Each arm of a twin-arm robot turns on an upright hollow shaft; 400 a year. Datum: shaft axis, z = 0 on the lower bearing's lower face.

- Bearings: 35 x 47 x 7 angular contact, at z = 0 and 96, preloaded through the lower inner ring; backing up to 39 diameter.
- Drive pulley below: recess 34 wide, floor at z = −3, four M4 screws on a 27.5 circle.
- Arm above: underside at z = 115, bore 34, six M4 screws on a 45 circle.
- Head cover: bore 56 from z = 102 to 110; the bearings' fixed housing fills it up to z = 104, and the shaft should nearly close the rest.
- A fixed post of 17 stands inside. Its 17 x 26 x 5 bearing, at z = 113 to 118, must slide in.
- An inductive sensor looks at the shaft at z = 40 and needs a mark.
- Loads: 15 N m bending at the top, 7 N m drive. The shaft's own bending may lower the hand, 410 mm out, by 0.03 mm.

Stiffness settles this part, not strength. With a 20 mm bore around the post, the 35 mm section has 65,800 mm⁴. In steel, 15 N m over the 96 mm span tilts the top by 0.04 mrad, or 0.016 mm at the hand. Aluminium would give 0.043 and miss the limit. Stainless 303 turns well and needs no coating on the seats.

Both bearing seats are turned in one chucking. The upper one is 0.01 over size, for a light press. The lower is 0.01 under, so its ring can slide when the preload is set.

At the top a 55 mm hub, 10.5 thick, carries the arm's six threads and runs in the cover's bore with 0.5 mm all round. Above it a 34 mm spigot centres the arm, and the post's bearing slides into a 26 mm seat inside.

The lower end is a 34 mm spigot with four M4 threads, 11 deep. A flat-bottomed 8 mm hole, 3 deep, is the sensor's mark and stays clear of the bore.

The part in build123d (millimetres):

```python
"""Shoulder shaft. Here z = 0 is its lower end, 3 below the lower bearing's lower face."""

import math
from typing import NamedTuple
from build123d import *

FIT, EDGE = 0.04, 0.5              # play of a pilot, off the shaft; lead-in and edge chamfer
LIGHT_PRESS = 0.01
PITCH = {2.5: 0.45, 3: 0.5, 4: 0.7, 5: 0.8, 8: 1.25}
CLEARANCE = {2.5: 2.9, 3: 3.4, 4: 4.5, 5: 5.5}        # ISO 273 medium
COUNTERBORE = {3: 6, 4: 8, 5: 9.5}
SINK, POINT = 2.24, 140            # ISO 10642 head, in diameters; drill point
BELT_PITCH = 3
PITCH_LINE = 0.38
GROOVE_D, GROOVE_DEPTH, TIP_R = 1.75, 1.14, 0.35      # the 3GT groove
RIM_H = 2
ARM_BEARING = (35, 47, 7)
INNER_SHOULDER = 39
PILOT, SHAFT_BORE, SHAFT_CIRCLE = 34, 20, 13.75
CARTRIDGE_Z = (519, 624)
SHOULDER_SHAFT_Z, HUB_D, HUB_T, HUB_CIRCLE, HOME_Z = 517, 55, 10.5, 22.5, 560
POST_BEARING = (17, 26, 5)
LINK_Z = 635
DOWN, UP = (0, 0, -1), (0, 0, 1)


def polar(r, angle, centre=(0, 0)):
    return centre[0] + r * math.cos(math.radians(angle)), centre[1] + r * math.sin(math.radians(angle))


def ring(r, count, start=0, centre=(0, 0)):
    return [polar(r, start + k * 360 / count, centre) for k in range(count)]


def tip_d(teeth):
    return round(teeth * BELT_PITCH / math.pi - 2 * PITCH_LINE, 2)


def rim_d(teeth):
    return round(tip_d(teeth) + 2 * RIM_H)


class Bore(NamedTuple):
    kind: str
    d: float
    at: tuple
    way: tuple
    depth: float
    through: bool = True
    sink: float = 0
    pitch: float = 0

    @property
    def drill_d(self):
        if self.kind == "tapped":
            return round(self.d - self.pitch, 2 if self.d < 3 else 1)
        return CLEARANCE[self.d] if self.kind in ("clear", "counterbored", "countersunk") else self.d

    @property
    def drill_depth(self):
        return self.depth + (0 if self.through else {"tapped": 3 * self.pitch, "reamed": 1}.get(self.kind, 0))

    def section(self):
        """Radius and depth, from the mouth inward."""
        r, end = self.drill_d / 2, self.drill_depth + 0.5 * self.through
        mouth = {"tapped": [(self.d / 2, 0), (self.d / 2, end)] if self.through else [(self.d / 2, 0), (self.d / 2, self.depth), (r, self.depth), (r, end)],
                 "counterbored": [(COUNTERBORE.get(self.d, 0) / 2, 0), (COUNTERBORE.get(self.d, 0) / 2, self.sink), (r, self.sink), (r, end)],
                 "countersunk": [(SINK * self.d / 2, 0), (r, SINK * self.d / 2 - r), (r, end)],
                 **dict.fromkeys(("seat", "eased"), [(r + EDGE, 0), (r, EDGE), (r, end)])}.get(self.kind, [(r, 0), (r, end)])
        point = 0 if self.through or self.kind in ("seat", "flat") else r / math.tan(math.radians(POINT / 2))
        return [(0, 0), *mouth, (0, end + point)]


def down(z, points):
    return [((x, y, z), DOWN) for x, y in points]


def up(z, points):
    return [((x, y, z), UP) for x, y in points]


def inward(r, z, angles):
    return [((*polar(r, a), z), (*polar(-1, a), 0)) for a in angles]


def bores(kind, d, mouths, depth, through=True, sink=0, pitch=None):
    return [Bore(kind, d, at, way, depth, through, sink, (pitch or PITCH[d]) if kind == "tapped" else 0) for at, way in mouths]


def blind(kind, d, mouths, depth):
    return bores(kind, d, mouths, depth, through=False)


def drill(holes):
    cutters = [Plane(h.at, z_dir=h.way) * Solid.revolve(Face(Wire.make_polygon([(r, 0, t) for r, t in h.section()])), 360, Axis.Z) for h in holes]
    add(cutters, mode=Mode.SUBTRACT)


def layer(sketch, z0, z1, mode=Mode.ADD):
    extrude(Pos(0, 0, z0) * sketch, amount=z1 - z0, dir=UP, mode=mode)


def remove(sketch, z0, z1):
    layer(sketch, z0, z1, Mode.SUBTRACT)


def figure(points):
    turn = sum(a[0] * b[1] - a[1] * b[0] for a, b in zip(points, [*points[1:], points[0]]))
    with BuildSketch(mode=Mode.PRIVATE) as sketch:
        Polygon(*(points if turn > 0 else points[::-1]), align=None)
    return sketch.sketch


def profile(outside, inside=()):
    """Half section of a turned piece from its steps (diameter, z at which it ends); every outer corner is chamfered, unless a side of it is under 0.5."""
    stairs = lambda steps: [(d / 2, z) for (d, z1), z0 in zip(steps, [0, *(s[1] for s in steps)]) for z in (z0, z1)]
    corners, points = stairs(outside) + stairs(inside or [(0, outside[-1][1])])[::-1], []
    for before, here, after in zip(corners[-1:] + corners, corners, corners[1:] + corners[:1]):
        a, b = Vector(before) - Vector(here), Vector(after) - Vector(here)
        c = min(EDGE, math.floor(4 * min(a.length, b.length)) / 10)
        broken = here[0] > 0 and a.cross(b).Z < 0 and c >= 0.2
        points += [tuple(Vector(here) + v.normalized() * c)[:2] for v in (a, b)] if broken else [here]
    return points


def turned(section, mode=Mode.ADD):
    revolve(Plane.XZ * figure(section), Axis.Z, mode=mode)


def groove_r(teeth):
    return tip_d(teeth) / 2 - GROOVE_DEPTH + GROOVE_D / 2


def tip_angle(teeth):
    """From the middle of a groove to the centre of the tip's radius beside it."""
    a, b, c = groove_r(teeth), tip_d(teeth) / 2 - TIP_R, GROOVE_D / 2 + TIP_R
    return math.degrees(math.acos((a * a + b * b - c * c) / (2 * a * b)))


def cut_teeth(teeth, z0, width):
    """Takes a blank of the rim's diameter down to the toothed outline: round grooves between rounded tips."""
    r, angle, pitch = tip_d(teeth) / 2, tip_angle(teeth), 360 / teeth
    groove, corner, tip = Vector(groove_r(teeth), 0), Vector(polar(r - TIP_R, angle)), Vector(polar(r, angle))
    flank = corner + (groove - corner).normalized() * TIP_R
    shoulder = corner + (flank + tip - 2 * corner).normalized() * TIP_R
    other = lambda p: Vector(p.X, -p.Y)
    tooth = [(other(tip), other(shoulder), other(flank)), (other(flank), (r - GROOVE_DEPTH, 0), flank), (flank, shoulder, tip), (tip, polar(r, pitch / 2), polar(r, pitch - angle))]
    outline = Wire([Edge.make_three_point_arc(*(Vector(p).rotate(Axis.Z, k * pitch) for p in arc)) for k in range(teeth) for arc in tooth])
    remove(Face(Wire.make_circle(rim_d(teeth) / 2 + 1), [outline]), z0, z0 + width)


SHOULDER_BEARING_Z = (CARTRIDGE_Z[0] + 1, CARTRIDGE_Z[1] - 1 - ARM_BEARING[2])
HUB_FACE = LINK_Z - SHOULDER_SHAFT_Z
SHOULDER_SHAFT_L = HUB_FACE + 3
SHOULDER_SHAFT = profile([(PILOT - FIT, 3.5), (ARM_BEARING[0] - LIGHT_PRESS, SHOULDER_BEARING_Z[1] - 1 - SHOULDER_SHAFT_Z), (ARM_BEARING[0] + LIGHT_PRESS, CARTRIDGE_Z[1] - 1 - SHOULDER_SHAFT_Z),
                          (INNER_SHOULDER, HUB_FACE - HUB_T), (HUB_D, HUB_FACE), (PILOT - FIT, SHOULDER_SHAFT_L)],
                         [(SHAFT_BORE, SHOULDER_SHAFT_L - POST_BEARING[2] - 1), (POST_BEARING[1] - 2, SHOULDER_SHAFT_L - POST_BEARING[2]), (POST_BEARING[1] + LIGHT_PRESS, SHOULDER_SHAFT_L)])      # the post bearing slides in
SHOULDER_SHAFT_HOLES = [*bores("tapped", 4, down(HUB_FACE, ring(HUB_CIRCLE, 6, 30)), HUB_T), *blind("tapped", 4, up(0, ring(SHAFT_CIRCLE, 4, 45)), 11),
                        *blind("flat", 8, inward(ARM_BEARING[0] / 2, HOME_Z - SHOULDER_SHAFT_Z, [180]), 3)]      # the mark that the home sensor reads
section = SHOULDER_SHAFT
holes = SHOULDER_SHAFT_HOLES
teeth = None

with BuildPart() as part:
    turned(section)
    if teeth:
        cut_teeth(*teeth)
    if holes:
        drill(holes)

result = part.part
```
